This shaft tilts two cameras, one at each end, through 90 degrees up and down. Distances are from its middle, left positive. Bearings 25 x 47 x 12 occupy 81 to 93 and -79.5 to -91.5; the left one locates. Lip seals for a 25 mm shaft run outside them, out to 98. A worm wheel, bore 30 with a 6 mm keyway, spans 47 to 68. An encoder ring, bore 30, spans -76 to -66.

Camera stubs with 18 mm shanks enter both ends, reach in to 23, and stop with their flanges at 99. On top each has a flat from 30 to 46 and a 3.1 mm slot from its tip to 28.5. An O-ring round each, at 84, seals in the shaft's bore. Two 4 mm cables arrive from below the middle and leave through the stubs. Loads: 275 N across one camera, 163 out, and 8 N m of torque. Outdoors; 100 a year.

Seals run directly on the shaft in wet air, so it is turned from 303 stainless. It is 198 mm long with an 18 mm reamed bore for stubs and cables.

The middle is 36 mm thick. Its ends form the shoulders for wheel and encoder ring, and its 9 mm wall holds the threads. The steps then fall to 30 mm and to 25 mm journals, so everything slides on from the ends. Both journals are ground in one set-up, to run in line.

A window 44 x 14 mm below lets the cables in; its ends stop 1 mm short of the stubs. The cables bend over its edges as the shaft tilts. Left sharp, its long sides would have 67 degree corners that could cut the cables, so the outer edges are rounded to 1 mm and the inner ones deburred. On top, a 3 mm pin at 26 mm clocks each stub, and two M5 set screws at 34 and 42 mm hold its flat.

The side load bends the shaft with 275 x 0.076 = 21 N m at a bearing. The hollow 25 mm section sees about 19 MPa.

The part in build123d (millimetres):

```python
"""Tilt shaft. Runs in both side plates, and carries the worm wheel and the two trunnions, the cameras' stubs; z runs to the left from its middle, and x is up. The camera leads enter by the window below."""

from build123d import *

BEARING = {"608": (8, 12.5, 22, 7), "6005": (25, 32, 47, 12), "6006": (30, 38, 55, 13), "6204": (20, 28.6, 47, 14)}  # bore, inner ring, outside, width
TILT_SEAL = (25, 40, 5)
WHEEL_KEY = (6, 14, 3.5, 2.8)
GRIP, SLIP = 0.008, 0.04  # on a diameter: a bearing's tight seats are k5 and N7; a shaft lies under its hole
CASE_W = 180
SIDE_T = 12
CASE_INSIDE = CASE_W / 2 - SIDE_T
WORM_HEIGHT = 25
WHEEL_BORE = 30
WHEEL_FACE = 12
WHEEL_HUB_L = 9
RING_L = 10
CAMERA_Y = 163
TILT_SHAFT_D, TILT_BORE, TILT_SET_Y, TILT_WINDOW = 36, 18, (34, 42), (44, 14, 14)
TILT_WINDOW_R = 1  # of the window's outer edges, over which the cables bend; the inner ones are deburred
TRUNNION_T = 5
CLOCK_PIN = (3, 12)
CLOCK_PIN_Y = 26
TILT_SHOULDER = (42, 3)  # in the left side plate, on the inner side of the bearing: bore and thickness
TILT_WAVE_GAP = 1.5
DOWEL_GRIP = 0.03
OCTAGON = 118
AHEAD = (1, 0, 0)
LEFT = (0, 1, 0)
UNDER = (Align.CENTER, Align.CENTER, Align.MAX)
SIDES = (1, -1)


def outline(points):
    """A sketch through (x, y) or (x, y, corner radius) points."""
    flat = [p[:2] for p in points]
    if sum(a[0] * b[1] - b[0] * a[1] for a, b in zip(flat, flat[1:] + flat[:1])) < 0:
        flat.reverse()
    with BuildSketch() as sketch:
        Polygon(*flat)
        for x, y, radius in (p for p in points if len(p) == 3):
            fillet(sketch.vertices().sort_by_distance((x, y, 0))[0], radius)
    return sketch.sketch


def chamfered(profile):
    """The (r, z) corners of a turned profile; a third number breaks that corner."""
    points = []
    for k, p in enumerate(profile):
        here = Vector(p[:2])
        if len(p) == 2:
            points.append(p)
        else:
            points += [tuple(here + (Vector(q[:2]) - here).normalized() * p[2])[:2] for q in (profile[k - 1], profile[(k + 1) % len(profile)])]
    return points


def half_section(profile):
    return Plane.XZ * outline(chamfered(profile))


def plain_hole(d, depth):
    """Sunk from each current location."""
    Cylinder(d / 2, depth, align=UNDER, mode=Mode.SUBTRACT)


def keyseat(key):
    """A round-ended seat along y, sunk from each current location."""
    width, length, depth, _ = key
    with BuildSketch() as seat:
        SlotOverall(length, width, rotation=90)
    add(Solid.extrude(seat.sketch.face(), (0, 0, -depth)), mode=Mode.SUBTRACT)


def on_shaft(diameter, z):
    """A place on a shaft's +x side, with y along the shaft."""
    return Plane((diameter / 2, 0, z), LEFT, AHEAD).location


LEFT_BEARING_Y, TILT_BEARING_W = CASE_INSIDE + TILT_SHOULDER[1], BEARING["6005"][3]
RIGHT_BEARING_Y = LEFT_BEARING_Y - TILT_WAVE_GAP
TILT_WHEEL_Y, TILT_RING_Y = CASE_INSIDE - WORM_HEIGHT, 2 - CASE_INSIDE
TILT_KEY_AT, TRUNNION_FACE = TILT_WHEEL_Y + WHEEL_HUB_L / 2, CAMERA_Y - OCTAGON / 2
TILT_SHAFT_END = TRUNNION_FACE - TRUNNION_T
TILT_JOURNALS = [  # bearing seat, seal land and bore, at the left and at the right end
    [
        ((TILT_SEAL[0] + GRIP) / 2, y), ((TILT_SEAL[0] + GRIP) / 2, y + TILT_BEARING_W), ((TILT_SEAL[0] - SLIP / 2) / 2, y + TILT_BEARING_W + 1),
        ((TILT_SEAL[0] - SLIP / 2) / 2, TILT_SHAFT_END, 0.8), (TILT_BORE / 2, TILT_SHAFT_END, 0.8),
    ]
    for y in (LEFT_BEARING_Y, RIGHT_BEARING_Y)
]
TILT_SHAFT_PROFILE = [
    *[(r, -y, *edge) for r, y, *edge in TILT_JOURNALS[1][::-1]], ((WHEEL_BORE - SLIP) / 2, -RIGHT_BEARING_Y, 0.5), ((WHEEL_BORE - SLIP) / 2, TILT_RING_Y + RING_L), (TILT_SHAFT_D / 2, TILT_RING_Y + RING_L),
    (TILT_SHAFT_D / 2, TILT_WHEEL_Y - WHEEL_FACE / 2), ((WHEEL_BORE - SLIP / 2) / 2, TILT_WHEEL_Y - WHEEL_FACE / 2), ((WHEEL_BORE - SLIP / 2) / 2, LEFT_BEARING_Y, 0.5), *TILT_JOURNALS[0],
]
CLOCK_PINS = [on_shaft(TILT_SHAFT_D, side * CLOCK_PIN_Y) for side in SIDES]

length, width, depth = TILT_WINDOW
with BuildPart() as shaft:
    revolve(half_section(TILT_SHAFT_PROFILE), Axis.Z)
    with Locations(on_shaft(WHEEL_BORE, TILT_KEY_AT)):
        keyseat(WHEEL_KEY)
    with Locations(Rot(0, 0, 180) * on_shaft(TILT_SHAFT_D, 0)):
        keyseat((width, length, depth, 0))
    fillet([e for e in shaft.edges() if e.center().X < -WHEEL_BORE / 2 and abs(e.center().Z) < length / 2 + 1], TILT_WINDOW_R)
    with Locations(*[on_shaft(TILT_SHAFT_D, side * y) for side in SIDES for y in TILT_SET_Y]):
        plain_hole(5, TILT_SHAFT_D / 2)  # M5
    with Locations(*CLOCK_PINS):
        plain_hole(CLOCK_PIN[0] - DOWEL_GRIP, TILT_SHAFT_D / 2)

result = shaft.part
```
